Air leaves the cold room of a lab fridge through slots in its ceiling and has to reach the fans above, through an insulated roof. Design the passage.

Take the top of the ceiling sheet as zero. The slots fill a field 232 x 54 mm. A steel deck lies at 75 up, with an opening of 272 x 90 centred on the slots; the steel must not be chilled. On the deck stands a foam housing, and its inner floor, where your part should end flush, is 115.4 up. The fan chamber there is 242 wide.

Two fans move up to 270 m³/h together. The air is damp and between 0 and 16 °C. Polyurethane foam is poured round the passage, and none of it may stay bare to the air. A plug can support the inside while the foam sets. We need 2,000 a year.

The same section runs from ceiling to fan chamber, so this is an extrusion cut square to 115.4. PVC stands the damp, conducts little heat and can be glued to the ceiling sheet.

Outside it is 242 x 60, the full width of the fan chamber. With walls of 2 the bore is 238 x 56, which clears the slot field by 3 at each end and 1 at each side. At the fans' full 270 m³/h the air moves at 0.075 / 0.0133 = 5.6 m/s.

The deck's opening then leaves 15 all round, and foam fills it, so cold air and steel stay apart. The wall is even for the extruder, with corners of radius 4 outside and 2 inside. The long flat sides couldn't resist foam pressure alone; the plug holds them until it sets.

CAD program (CadQuery, mm):

```python
"""Intake duct."""

import cadquery as cq

Z_DECK = 1852
T_LINER = 0.6
WALL = 76
Z_CEILING = Z_DECK - WALL
INTAKE = (120, 242, 60)
DUCT_WALL = 2
HOOD_WALL = 40
DUCT_L = Z_DECK + HOOD_WALL - (Z_CEILING + T_LINER)


def make_duct(w, l):
    return (
        cq.Workplane("XY")
        .rect(w, l)
        .extrude(DUCT_L)
        .edges("|Z")
        .fillet(2 * DUCT_WALL)
        .faces("|Z")
        .shell(-DUCT_WALL)
    )


result = make_duct(*INTAKE[1:])
```
